Design the lid of a robot vacuum's right-hand wheel gearbox, which swings on a pivot; 50,000 a year. It keeps grease in and hair out.

Datum: wheel axle, x forward, y up; z outboard from the case floor. The case rim is at z 14. Its inner face lies 1.6 mm inside an outline that wraps radii of 17.5 round the axle, 16.4, 14.2 and 11.5 round gear pins at (19.0, -2.7), (31.7, 10.1) and (45.9, 4.9), 13.6 round the motor at (47.1, 16.3), 5.5 round the pivot at (40.5, -10.5), and 6 and 5.6 round the first two screw posts below.

The 2 mm pins are fixed in the case and end at z 14.9; the worst puts 33 N on you. Gears end at z 12.4, the motor's pressed-on pinion, which may creep, at 7.2. The 4 mm pivot pin runs on outboard from an 8.6 mm boss of the case, which ends level with the rim. A spring post at (30.5, 28.5), tip 2.4 mm, carries 9 N.

Screw posts, 2.2 mm, top at z 11.3: (12.5, 16), (32, -13.7), (52.7, 24.2). A fixed wall stands at z 17.3. With the wheel up, below y -15 this wall slants in from x -10.5 to z 15 at x -20.5, where the wheel's bay ends in a corner of radius 3; the wheel end swings down past it by 28°.

Only 3.3 mm lies between the rim and the fixed wall, so the cover is a flat 2 mm ABS plate with all but the pivot's boss on its inner side. Its wheel end thins to 1.1 mm, to clear the bay's corner. The screw heads are sunk in bosses that reach down to the case's posts, two of them 3 mm deep. At (52.7, 24.2) a recess of that depth would break 0.1 mm through the pilot rim beside the case wall, and leave grease a way out. That recess is therefore 1.5 mm deep: 0.5 mm of plate shuts it off from the gap round the rim, and the 1.8 mm head stands 0.3 mm proud, still 1 mm short of the fixed wall.

A rim 1.1 mm deep pilots the plate inside the case wall. The case already sets the gear centres, so my sockets are 2.15 mm for the 2 mm pins: they steady the ends without fighting over position. At 33 N on about 1.7 mm of pin, the bearing stress is 33 / (2 × 1.7) = 10 MPa.

The socket bosses and a ring over the axle end at z 12.6, which leaves the gears 0.2 mm. A 4 mm post reaches down to z 7.8 and keeps the pinion from creeping off its shaft.

Round the pivot a boss rises to z 17.1 and limits side play against the wall. An ear with a 2.55 mm hole holds the free end of the spring post, so it is no longer a cantilever.

The model, in build123d:

```python
"""Right gear cover. The wheel axle stands at x -3.5, y 34 here, not at the origin; z is the brief's."""

import math
from build123d import *

def polar(r, angle, at=(0, 0)):
    return at[0] + r * math.cos(math.radians(angle)), at[1] + r * math.sin(math.radians(angle))


THIN = 2.0
DRAFT = 0.6
LEAD_IN = 0.4
CLEAR = {2.0: 2.2, 2.2: 2.5, 2.6: 2.9}
AXLE = (-3.5, 34)
WHEEL_BAY = (-41, 41, 95, 131.4)
PIVOT = (37, 23.5)
PIVOT_PIN = (4, 45)
CASE_Y = 114.2
CASE_DEPTH = 14
GEAR_Y = 117.4
GEAR_STACK = 9.2
WHEEL_STAGES = [(0.5, 12, 34, 84), (0.7, 12, 31, -20), (0.8, 12, 33, 45), (0.8, 12, 36, -8)]  # module, pinion, wheel, bearing of the pinion from the wheel
CASE_SCREWS = [(9, 50), (28.5, 20.3), (49.2, 58.2)]
SLEEVE_R = 14
SPRING_POST = (27, 62.5)


def train(start, stages, turn=0):
    """The axes of a gear train and the turn of each gear on its axis, from the output back to the motor."""
    axes, turns = [start], [turn]
    for module, pinion, wheel, bearing in reversed(stages):
        axes.append(polar(module * (pinion + wheel) / 2, bearing, axes[-1]))
        turns.append(bearing + 180 + 180 / pinion - (turns[-1] - bearing) * wheel / pinion)
    return axes, turns


WHEEL_AXES, WHEEL_TURNS = train(AXLE, WHEEL_STAGES)
WHEEL_MOTOR_AT = WHEEL_AXES[-1]


def flat(edges):
    face = Face(Wire(edges))
    return face if face.normal_at().Z > 0 else Face(Wire([e.reversed() for e in reversed(edges)]))


def polygon(corners, r=0):
    """A closed outline through corners (x, y) or (x, y, radius)."""
    points, ends = [Vector(*c[:2]) for c in corners], []
    for k, (here, corner) in enumerate(zip(points, corners)):
        radius = corner[2] if len(corner) > 2 else r
        back, on = (points[k - 1] - here).normalized(), (points[(k + 1) % len(points)] - here).normalized()
        half = math.radians(back.get_angle(on)) / 2
        run = radius / math.tan(half)
        ends.append((here + back * run, here + (back + on).normalized() * (radius / math.sin(half) - radius) if radius else None, here + on * run))
    edges = []
    for (a, middle, b), following in zip(ends, ends[1:] + ends[:1]):
        edges += [Edge.make_three_point_arc(a, middle, b)] if middle is not None else []
        edges += [Edge.make_line(b, following[0])] if (b - following[0]).length > 1e-6 else []
    return flat(edges)


def disc(d, at=(0, 0)):
    return Face(Wire.make_circle(d / 2, Plane(origin=(*at, 0))))


def discs(d, points):
    return [disc(d, at) for at in points]


def ring(outer, inner, at=(0, 0)):
    return disc(outer, at) - disc(inner, at)


def hull(circles, grow=0):
    """The outline of a band drawn tight round circles (centre, radius), listed anticlockwise."""
    circles, ways, edges = [(at, r + grow) for at, r in circles], [], []
    pairs = list(zip(circles, circles[1:] + circles[:1]))
    for (a, ra), (b, rb) in pairs:
        ways.append(math.degrees(math.atan2(b[1] - a[1], b[0] - a[0]) - math.acos((ra - rb) / math.dist(a, b))))
    for k, ((a, ra), (b, rb)) in enumerate(pairs):
        start, sweep = ways[k - 1], (ways[k] - ways[k - 1]) % 360
        edges += [Edge.make_three_point_arc(*(polar(ra, start + sweep * f, a) for f in (0, 0.5, 1))), Edge.make_line(polar(ra, ways[k], a), polar(rb, ways[k], b))]
    return flat(edges)


def slot(a, b, width):
    return hull([(a, width / 2), (b, width / 2)])


def prism(sketch, z0, z1, draft=DRAFT, on=Plane.XY):
    """The sketch extruded from z0 to z1, its sides leaning in on the way by the draft."""
    solids = []
    for face in sketch.faces():
        solid = Solid.extrude(face.moved(Location((0, 0, z0))), (0, 0, z1 - z0))
        if draft:
            sides = [f for f in solid.faces() if abs(f.normal_at().Z) < 0.5]
            solid = solid.draft(sides, Plane(origin=(0, 0, z0), z_dir=(0, 0, math.copysign(1, z1 - z0))), draft)
        solids.append(solid.moved(on.location))
    return solids[0] if len(solids) == 1 else Compound(solids)


def turned(profile, at=(0, 0), arc=(0, 360)):
    """An outline of corners (r, z), or a sketch of one, revolved about an upright axis."""
    face = polygon(profile) if isinstance(profile, list) else profile
    return Solid.revolve(face.moved(Plane.XZ.location), arc[1] - arc[0], Axis.Z).moved(Location((*at, 0), (0, 0, arc[0])))


def pad(sketches, z0, z1, draft=DRAFT, on=Plane.XY, mode=Mode.ADD):
    add([prism(s, z0, z1, draft, on) for s in (sketches if isinstance(sketches, list) else [sketches])], mode=mode)


def pocket(sketches, mouth, floor, draft=DRAFT, on=Plane.XY):
    pad(sketches, mouth, floor, draft, on, Mode.SUBTRACT)


def holes(d, points, z0, z1, on=Plane.XY):
    pocket(discs(d, points), z0, z1, 0, on)


def socket(sketches, mouth, floor, draft=DRAFT, on=Plane.XY, lead=LEAD_IN):
    """A pocket with a lead-in chamfer at its mouth."""
    neck = mouth + math.copysign(lead, floor - mouth)
    pocket(sketches, neck, floor, draft, on)
    pocket(sketches, neck, mouth, -40, on)


def remove(*solids):
    add(list(solids), mode=Mode.SUBTRACT)


def arm_outline(grow=0):
    axle, third, second, first, motor = WHEEL_AXES
    lower = hull([(axle, 17.5), (third, 16.4), (CASE_SCREWS[1], 5.6), (PIVOT, 5.5), (first, 11.5), (second, 14.2), (CASE_SCREWS[0], 6)], grow)
    return lower + hull([(first, 11.4), (motor, SLEEVE_R - 0.4), (second, 13)], grow)


def spring_ear():
    return slot(SPRING_POST, (SPRING_POST[0] + 1, SPRING_POST[1] - 5), 6.4)


gear_top = GEAR_Y + GEAR_STACK + 0.2 - CASE_Y
with BuildPart() as cover:
    pad(arm_outline(-0.15), CASE_DEPTH, CASE_DEPTH + THIN, 20)
    remove(turned([(49, CASE_DEPTH + THIN), (60, CASE_DEPTH + 1), (60, CASE_DEPTH + THIN)], PIVOT, (120, 220)))  # its end falls away, and clears the bay's corner
    pad(spring_ear(), CASE_DEPTH, CASE_DEPTH + THIN, 0)
    pad(disc(4, WHEEL_MOTOR_AT), CASE_DEPTH, GEAR_Y - CASE_Y + 4.6)  # keeps the pinion on its shaft
    pad(discs(5, WHEEL_AXES[1:4]) + [ring(9, 6, AXLE)], CASE_DEPTH, gear_top, 0)
    pad(discs(6.6, CASE_SCREWS), CASE_DEPTH, CASE_DEPTH - 2.7, 0)
    pad(disc(7, PIVOT), CASE_DEPTH + 1, WHEEL_BAY[3] - CASE_Y - 0.1, 0)
    pocket(disc(80, AXLE) + disc(80, WHEEL_MOTOR_AT) - arm_outline(-2), CASE_DEPTH, CASE_DEPTH - 3, 0)
    pad(arm_outline(-1.75) - arm_outline(-3.1) - disc(9.2, PIVOT), CASE_DEPTH, CASE_DEPTH - 1.1, 0)  # pilots it in the case
    socket(discs(2.15, WHEEL_AXES[1:4]), gear_top, CASE_DEPTH + 1, 0, lead=0.6)  # the case locates the pins, and these steady their ends
    holes(4.6, CASE_SCREWS[:2], CASE_DEPTH + 3, CASE_DEPTH - 1)
    holes(4.6, CASE_SCREWS[2:], CASE_DEPTH + 3, CASE_DEPTH + 0.5)  # shallower, as it reaches over the gap round the pilot rim
    holes(CLEAR[2.2], CASE_SCREWS, 0, CASE_DEPTH + 1)
    socket(disc(PIVOT_PIN[0] + 0.15, PIVOT), WHEEL_BAY[3] - CASE_Y - 0.1, 0, 0, lead=0.6)
    socket(disc(2.55, SPRING_POST), CASE_DEPTH, 20, 0)

result = cover.part
```
